This wall closes one long side of a sealed, completely full oil tank. It is also half of the tank's expansion space and one of its two main radiators.

Datum: the pan's outer face, at mid-length, at the rim's height.

- The wall's inner face lies on the pan's outer face.
- Corner posts begin 562.75 mm either side of the middle.
- A frame lies on the wall's outer face from 929 mm upward.
- Tie rods of 8 mm run across its outside. With them, the site allows 344 mm outward.

The wall sheds 3.75 kW to still air with the oil at most 60 K warmer. It must make room for 12.5 litres of swelling and give back 8 litres in the cold. Oil head adds 0.05 bar at mid-height and 0.09 at the foot. A relief valve opens at 0.2 bar, before any lasting bend; a sudden fault may reach 0.3. Outdoors, -25 to +40 °C. 1,200 a year.

Cooling and swelling both call for deep, thin fins. Twenty-five hollow ones, 270 mm deep and 926 high, give 25 x 2 x 0.27 x 0.926 = 12.5 m², or 300 W/m².

Each face bulges like a strip held at root and nose: at 0.1 bar pL⁴/(60Et³) = 0.72 mm on average, with E = 231 GPa. Over 50 faces that is 9 litres, so the hot oil reaches 0.14 bar. Fins 200 mm deep would yield only 2 litres and need 0.6 bar.

The sheet is 1.75 mm S235. At the foot, hot, pL²/(2t²) is about 275 MPa: the surface begins to yield, but the strip's plastic limit is 1.5 x 235 = 352 MPa. At 0.2 bar it is 345; a sudden 0.3 bar passes the limit and leaves a small set. Pressure cycling must confirm this.

The wall is folded from coil at a 45 mm pitch, and the ends are welded shut. The fins' faces are flat, since they need no dents. The pinched ends are needed: the folded sheets stand 6 mm apart, and pressed in by only 0.7 mm a side they would still leave 4.6 mm, too wide a gap to weld in 1.75 mm sheet. So each end is pressed in by 3 mm a side, and the sheets meet in a seam 8 mm high. The nose is pressed too, or it would keep a hole 6 mm wide. Flattened, it spreads outward by up to 3 mm. Along the seam this is trimmed flush, to make room for the tie rod, and the weld runs on up the trimmed edge; above the seam the spread does no harm, and is not drawn.

CAD program (CadQuery, mm):

```python
"""Side wall. Its lower edge, at z = 0, lies 4 mm below the pan's rim; y runs outward."""

import cadquery as cq

tank_length = 1222
wall_t = 1.75  # the fins take up the oil's swelling, 9 litres for each 0.1 bar
wall_height = 940
wall_rim = 7
fin_pitch, fin_gap, fin_nose = 45, 6, wall_t + 0.5
side_fins, side_fin_depth = 25, 270
fin_t = fin_gap + 2 * wall_t
pinch_seam, pinch_length = 8, 20
pinch_depth = fin_gap / 2  # on each side, so that the sheets meet and can be welded
skin_y = tank_length / 2 + wall_t
corner_leg = 50
side_wall_length = 2 * (skin_y - corner_leg)


def pinched_slab(across, depth, bottom, nose):
    """Stands out along y. Both its ends taper to a seam, nose and all. The wedges that cut them run past its faces."""
    face, seam_top = across / 2, wall_rim + pinch_seam
    inner, outer = face - pinch_depth, face + pinch_depth
    wedge = [(outer, bottom), (outer, seam_top + 2 * pinch_length), (inner, seam_top), (inner, bottom)]
    slab = (
        cq.Workplane("XY", origin=(0, 0, bottom))
        .box(across, depth, wall_height / 2 - bottom, centered=(True, False, False))
        .edges("|Z and >Y")
        .fillet(nose)
    )
    for side in (1, -1):
        slab = slab.cut(
            cq.Workplane("XZ")
            .polyline([(side * x, z) for x, z in wedge])
            .close()
            .extrude(-(depth + 1))
        )
    return slab.mirror("XY", (0, 0, wall_height / 2), union=True)


def fin_hollow(depth):
    return pinched_slab(fin_gap, depth, wall_rim + wall_t, fin_nose - wall_t)


def fin(depth):
    """One hollow fold, open toward -y."""
    return pinched_slab(fin_t, wall_t + depth, wall_rim, fin_nose).cut(fin_hollow(depth))


hollow, fold = fin_hollow(side_fin_depth), fin(side_fin_depth)
places = cq.Workplane("XY").rarray(fin_pitch, 1, side_fins, 1)

result = (
    cq.Workplane("XY")
    .box(side_wall_length, wall_t, wall_height, centered=(True, False, False))
    .cut(places.eachpoint(lambda loc: hollow.val().moved(loc)))
    .union(places.eachpoint(lambda loc: fold.val().moved(loc)))
)
```
